Two leads leave a servo motor's rear cover, each through one of these outlets, so 8,000 a year are needed. The lead is 6.5 mm thick and must turn to run forward along the motor, whose flat side stands 7 mm above the outlet's seat. With the seat's centre as datum, the wires come up through a 9 mm hole 3 mm to the rear, and M3 screws enter 11 mm to either side. A 1 mm gasket on the seat has to be squeezed to 0.8. A rubber bush with an 8.9 mm neck, squeezed into an 8.5 mm hole, seals the lead, and a clamp bar with two 2.2 mm screws, 11.6 mm apart, must keep any pull off the wires. Coolant may splash on it.

It is a small hood with bosses and a side hole, so I mould it in glass-filled PA6. One slide forms the hole for the bush.

The hood is 32 x 24 mm and 17 high, with 2 mm walls, thinned to 1.45 mm round the screw notches. The lead's axis lies 10 mm above its base, or 10.8 above the seat, so the sheath clears the motor's flat by 0.55 mm.

Stops 0.8 mm high round the screw holes meet the seat and set the gasket's squeeze. The screw heads sit 3 mm above the base in open notches, outside the sealed room.

For the clamp, two bosses hang from the roof, each tied to the wall behind it. Between them a ridge 1.6 mm wide presses 0.6 mm into the sheath, and the clamp bar squeezes from the other side. The screw holes are 7.3 mm deep and end inside the bosses, so they don't leak.

CAD program (FreeCAD, mm):

```python
"""Lead outlet. z = 0 is the hood's base, 0.8 mm above the seat; +y points to the motor's rear."""

import math
import FreeCAD as App
import Part
from FreeCAD import Vector

CAST_DRAFT = 1.5
M3_CLEAR = 3.4
GASKET_SET = 0.8
STOP_D = 5.4
GRIP_AT = (5.8, -5.6)
GRIP_BITE = 0.6
GRIP_RIDGE = 1.6
GRIP_BOSS = (4.8, 1.75, 7.3)
OUTLET, OUTLET_EAVE, OUTLET_TOP, OUTLET_WALL, OUTLET_R = (32, 24, 17), 7, 17, 2, 3
OUTLET_SCREW = 11
OUTLET_NOTCH = 6.4
OUTLET_SEAT = 3
LEAD_H = 10
BUSH_D = 8.5
LEAD_D = 6.5


def outline(centres, radius, z):
    """A closed wire at the radius around counterclockwise (x, y) centres."""
    arcs = []
    for i, (x, y) in enumerate(centres):
        before, after = centres[i - 1], centres[(i + 1) % len(centres)]
        start = math.atan2(y - before[1], x - before[0]) - math.pi / 2
        end = math.atan2(after[1] - y, after[0] - x) - math.pi / 2
        turn = (end - start) % (2 * math.pi)
        arcs.append([Vector(x + radius * math.cos(a), y + radius * math.sin(a), z)
                     for a in (start, start + turn / 2, start + turn)])
    edges = []
    for arc, following in zip(arcs, arcs[1:] + arcs[:1]):
        edges.append(Part.Arc(*arc).toShape())
        edges.append(Part.LineSegment(arc[2], following[0]).toShape())
    return Part.Wire(edges)


def drafted(centres, radius, z, height, taper):
    """A rounded outline raised from z; a positive taper narrows it upwards."""
    end_radius = radius - height * math.tan(math.radians(taper))
    return Part.makeLoft([outline(centres, radius, z), outline(centres, end_radius, z + height)], True, True)


OUTLET_SCREWS = [(-OUTLET_SCREW, 0), (OUTLET_SCREW, 0)]


def outlet_notches(width, z):
    return [drafted([(x, 0), (x + math.copysign(2 * OUTLET_NOTCH, x), 0)], width / 2, z, OUTLET[2], -1)
            for x, y in OUTLET_SCREWS]


def outlet_body(inset):
    """The outlet's hood, or with an inset the room under it."""
    wide, long, high = OUTLET[0] / 2 - inset, OUTLET[1] / 2 - inset, OUTLET[2] - inset
    eave, top = OUTLET_EAVE - inset / 3, OUTLET_TOP / 2 - inset / 2
    radius = OUTLET_R - inset
    x, y = wide - radius, long - radius
    body = drafted([(-x, -y), (x, -y), (x, y), (-x, y)], radius, 0, high, CAST_DRAFT)
    gable = [(-wide, 0), (wide, 0), (wide, eave), (top, high), (-top, high), (-wide, eave), (-wide, 0)]
    roof = Part.Face(Part.makePolygon([Vector(px, -long, pz) for px, pz in gable])).extrude(Vector(0, 2 * long, 0))
    ridges = [e for e in roof.Edges
              if abs(e.CenterOfMass.z - high) < 1e-5 and abs(e.CenterOfMass.y) < 1e-5]
    body = body.common(roof.makeFillet(2 - inset / 2, ridges))
    seat = 0 if inset else OUTLET_SEAT
    for notch in outlet_notches(OUTLET_NOTCH + 1.4 * inset, seat):
        body = body.cut(notch)
    return body.removeSplitter()


GRIP_SCREWS, GRIP_SEAT = [(side * GRIP_AT[0], GRIP_AT[1]) for side in (-1, 1)], LEAD_H - LEAD_D / 2

boss, hole, deep = GRIP_BOSS
saddle = LEAD_H + LEAD_D / 2 - GRIP_BITE

# bosses of the cord grip, each tied to the wall behind it
bosses = []
reach = 2.2 / 2 * math.sqrt(0.5)
for x, y in GRIP_SCREWS:
    side = math.copysign(1, x)
    mx, my = x + 0.8 * side, y + 0.8
    ends = [(mx - side * reach, my - reach), (mx + side * reach, my + reach)]
    bosses.append(drafted(ends, boss / 2, GRIP_SEAT, OUTLET[2] - GRIP_SEAT, -0.5))

# the ridge runs from boss to boss, its round ends inside them
ridge = drafted(GRIP_SCREWS, GRIP_RIDGE / 2, saddle, OUTLET[2] - saddle, -1)
grip = ridge.multiFuse(bosses)

part = outlet_body(0).cut(outlet_body(OUTLET_WALL).cut(grip))
for x, y in GRIP_SCREWS:
    part = part.cut(Part.makeCylinder(hole / 2, deep, Vector(x, y, GRIP_SEAT)))
stop_end = STOP_D / 2 - GASKET_SET * math.tan(math.radians(CAST_DRAFT))
for x, y in OUTLET_SCREWS:
    part = part.fuse(Part.makeCone(stop_end, STOP_D / 2, GASKET_SET, Vector(x, y, -GASKET_SET)))
    part = part.cut(Part.makeCylinder(M3_CLEAR / 2, GASKET_SET + OUTLET_SEAT, Vector(x, y, -GASKET_SET)))
part = part.cut(Part.makeCylinder(BUSH_D / 2, OUTLET_WALL + 1, Vector(0, -OUTLET[1] / 2, LEAD_H), Vector(0, 1, 0)))

result = part.removeSplitter()
Part.show(result)
```
